The inner end of each spray boom hinges in a fork on the drone's landing gear. Your part is the moving half. The boom works spread out and is swung up by 90° for the van. It must stop by itself at both ends, and lock when up.

From the pivot, with the boom spread outward:
- Fork slot: 12 mm wide. Its flat floor is 11 mm behind the pivot.
- Pivot: a 6 mm shoulder screw across the slot.
- Lock: a 5 mm spring plunger across the slot, 18 mm above the pivot. The lug round it reaches 27 mm above the pivot.
- Boom: a 16 mm tube, to be bonded in. Its end is 32 mm from the pivot.

With its stays unhooked, the boom's weight gives about 3 N m. Spray runs over the hinge. Eighty a year.

Both stops can come from the shape of the tail, with nothing to adjust. The tail ends 11 behind the pivot. Its lower corner is left square and bears on the slot's floor when the boom is spread. With 3 N m on an arm of about 10, that is 300 N. The upper corner is rounded about the pivot, so the boom can swing up, until its top side meets the same floor at 90°.

The body is 22 mm bar in 6061-T6, turned and bored, because the tube's socket is round. The socket is 16.2 across and 28 deep, with 2.9 of wall. Then a tongue of 11.8 is milled, for 0.2 of play in the slot.

A 5.2 hole, 18 from the pivot, comes opposite the plunger when the boom is up. The tongue runs out to 28 before the body gets its full width, so the raised boom clears the plunger's lug by 1.

CAD program (CadQuery, mm):

```python
"""Boom knuckle. Along x from its pivot, which lies along y."""

import math

import cadquery as cq

LEAD = 0.5  # lead-in chamfer of bores and spigots
BOND = 0.2  # a bonded seat over its tube
PIN_HOLE = 6.1  # reamed, for pivots
BAR_D = 16
FORK_R = 11
FORK_GAP = 12
KNUCKLE_D, KNUCKLE_SHOULDER, KNUCKLE_FLOOR, KNUCKLE_END, KNUCKLE_PLAY = 22, 28, 32, 60, 0.2  # the hinge's inside
LATCH_UP = 18
NOTCH_D = 5.2


def bore(body, plane, d, depth):
    """A hole down from the plane's origin, with a chamfer at its mouth."""
    return (
        body.copyWorkplane(cq.Workplane(plane))
        .pushPoints([(0, 0)])
        .cskHole(d, d + 2 * LEAD, 90, depth)
    )


def knuckle_tail():
    """Seen along the pivot: the square corner stops the boom when spread, the round one lets it fold up."""
    edge = KNUCKLE_D / 2 + 1
    mid = FORK_R * math.sqrt(0.5)
    return (
        cq.Workplane("XZ")
        .moveTo(-FORK_R, -edge)
        .lineTo(KNUCKLE_END, -edge)
        .lineTo(KNUCKLE_END, edge)
        .lineTo(0, edge)
        .lineTo(0, FORK_R)
        .threePointArc((-mid, mid), (-FORK_R, 0))
        .close()
        .extrude(KNUCKLE_D, both=True)
    )


tongue = FORK_GAP - KNUCKLE_PLAY
cheeks = (
    cq.Workplane("XY")
    .pushPoints([(KNUCKLE_SHOULDER - KNUCKLE_END / 2, side * (tongue + KNUCKLE_D) / 2) for side in (1, -1)])
    .box(KNUCKLE_END, KNUCKLE_D, 2 * KNUCKLE_D)
)
knuckle = (
    cq.Workplane("YZ")
    .workplane(offset=-FORK_R)
    .circle(KNUCKLE_D / 2)
    .extrude(FORK_R + KNUCKLE_END)
    .cut(cheeks)
    .intersect(knuckle_tail())
)
knuckle = bore(knuckle, cq.Plane.named("YZ", (KNUCKLE_END, 0, 0)), BAR_D + BOND, KNUCKLE_END - KNUCKLE_FLOOR)
for x, d in ((0, PIN_HOLE), (LATCH_UP, NOTCH_D)):
    knuckle = bore(knuckle, cq.Plane.named("XZ", (x, -tongue / 2, 0)), d, tongue)

result = knuckle
```
